A 3.7 V motor in a low-cost robot sweeper turns at 5,000 rpm and has to drive a 30-tooth PA6 wheel at 167 rpm. Design the worm for its shaft. Taking the motor's front face as datum, the knurled shaft is 2 mm in diameter, 2.15 mm over the knurl, and ends at 11.8 mm. The wheel's axis is square to the shaft and passes it at 9 mm, 10.05 mm to the side. The wheel's teeth are straight and have a module of 0.5 mm, a pressure angle of 20° and a face 4 mm wide, and its tip diameter is 16 mm. The motor gives 0.8 mN·m in normal running and 3.5 mN·m at stall. The gears run in grease, and 200,000 worms are needed a year.

The ratio of 30 on a 30-tooth wheel calls for a single start. The wheel's pitch radius is 7.5 mm, which leaves a pitch diameter of 5 mm for the worm and 0.05 mm of extra centre distance against binding. The thread climbs at 5.7° across the wheel's straight teeth, which takes up to 0.04 mm of play on each flank. The thread is thinned by 0.08 mm, and with the extra centre distance that gives 0.06 mm.

Acetal slides well on PA6 and moulds to size, so no turned brass is needed. The root is 3.75 mm across, which leaves 0.9 mm of wall round the shaft. The worm is 8 mm long, a little more than the 7.6 mm over which the wheel's tip circle cuts the worm's tip line. Its ends are chamfered by 0.8 mm, so the thread doesn't end in a full-height sliver.

The bore is 1.98 mm for a press fit, in which the knurl bites 0.085 mm deep on each side, and blind, 6.8 mm deep. When it seats on the shaft's end, the worm is centred at 9 mm without a gauge. The mould splits along the worm's axis, and a core pin draws out endwise. Beside each split line, a flank of a plain thread would hook in each half of the mould by up to 0.04 mm. Those flanks are therefore pared by up to 0.05 mm within 45° of the line, so that they lie along the draw. At the pitch line the paring is at most 0.035 mm, so the wheel may lag by up to 0.3° twice in each turn of the worm, which doesn't matter in a sweeper.

The model, in build123d:

```python
"""Worm. The origin is at its middle, 9 mm from the motor's front face, and z points away from the motor."""

import math
from build123d import *

RIB_DRAFT = 0.6
SHAFT_D = 2
TIGHT = 0.02
PRESS_D = SHAFT_D - TIGHT
LEAD_IN = 0.3
WORM_MODULE = 0.5
WORM_PITCH_D = 5
WORM_L = 8
PRESSURE_ANGLE = 20
BACKLASH = 0.08
DRIVE_SHAFT_OUT = 11.8
MOTOR_X = 9
ON_FLOOR = (Align.CENTER, Align.CENTER, Align.MIN)


def slope(angle):
    return math.tan(math.radians(angle))


def post(d, z0, z1, angle=RIB_DRAFT, mode=Mode.ADD):
    """A drafted round post from its root at z0 to its tip at z1, d across at the tip."""
    root = d / 2 + abs(z1 - z0) * slope(angle)
    with Locations((0, 0, min(z0, z1))):
        Cone(*((root, d / 2) if z1 > z0 else (d / 2, root)), abs(z1 - z0), align=ON_FLOOR, mode=mode)


def rod(d, z0, z1, mode=Mode.ADD):
    with Locations((0, 0, min(z0, z1))):
        Cylinder(d / 2, abs(z1 - z0), align=ON_FLOOR, mode=mode)


def bore(d, z0, z1, mode=Mode.SUBTRACT):
    """A cored hole with a lead-in at its mouth, z1."""
    rod(d, z0, z1, mode)
    post(d, z1, z1 - math.copysign(LEAD_IN, z1 - z0), 45, mode)


lead, tip_r, root_r = math.pi * WORM_MODULE, WORM_PITCH_D / 2 + WORM_MODULE, WORM_PITCH_D / 2 - 1.25 * WORM_MODULE
cut_r = root_r - 0.2  # the gaps are cut deeper than the root, and the core then fills them up to it

def gap(r):
    return lead / 4 + BACKLASH / 2 + (r - WORM_PITCH_D / 2) * slope(PRESSURE_ANGLE)

with BuildPart() as turn:
    with BuildLine() as helix:
        Helix(lead, lead, WORM_PITCH_D / 2)
    with BuildSketch(Plane.XZ):
        Polygon((cut_r, -gap(cut_r)), (tip_r + 0.2, -gap(tip_r + 0.2)), (tip_r + 0.2, gap(tip_r + 0.2)), (cut_r, gap(cut_r)), align=None)
    sweep(path=helix.line, is_frenet=True)
# The mould splits at x = 0 and draws along x. The gap's section on each split line is carried along the draw, which pares the flanks that would hook
apex_r = WORM_PITCH_D / 2 - gap(WORM_PITCH_D / 2) / slope(PRESSURE_ANGLE)
with BuildPart() as relief:
    with BuildSketch(Plane.YZ):
        with Locations(Location((0, lead / 4), 0), Location((0, 3 * lead / 4), 180)):
            Polygon((apex_r, 0), (tip_r + 0.2, -gap(tip_r + 0.2)), (tip_r + 0.2, gap(tip_r + 0.2)), align=None)
    extrude(amount=tip_r, both=True)
with BuildPart() as worm:
    Cylinder(tip_r, WORM_L, rotation=(0, 0, 45))
    chamfer(worm.edges().filter_by(GeomType.CIRCLE), 0.8)
    for k in range(-3, 3):
        with Locations((0, 0, k * lead)):
            add(turn.part, mode=Mode.SUBTRACT)
            add(relief.part, mode=Mode.SUBTRACT)
    # The core, whose surface is the thread's root
    Cylinder(root_r, WORM_L, rotation=(0, 0, 20))
    # A blind bore, which seats on the end of the motor's shaft
    bore(PRESS_D, DRIVE_SHAFT_OUT - MOTOR_X, -WORM_L / 2)

result = worm.part
```
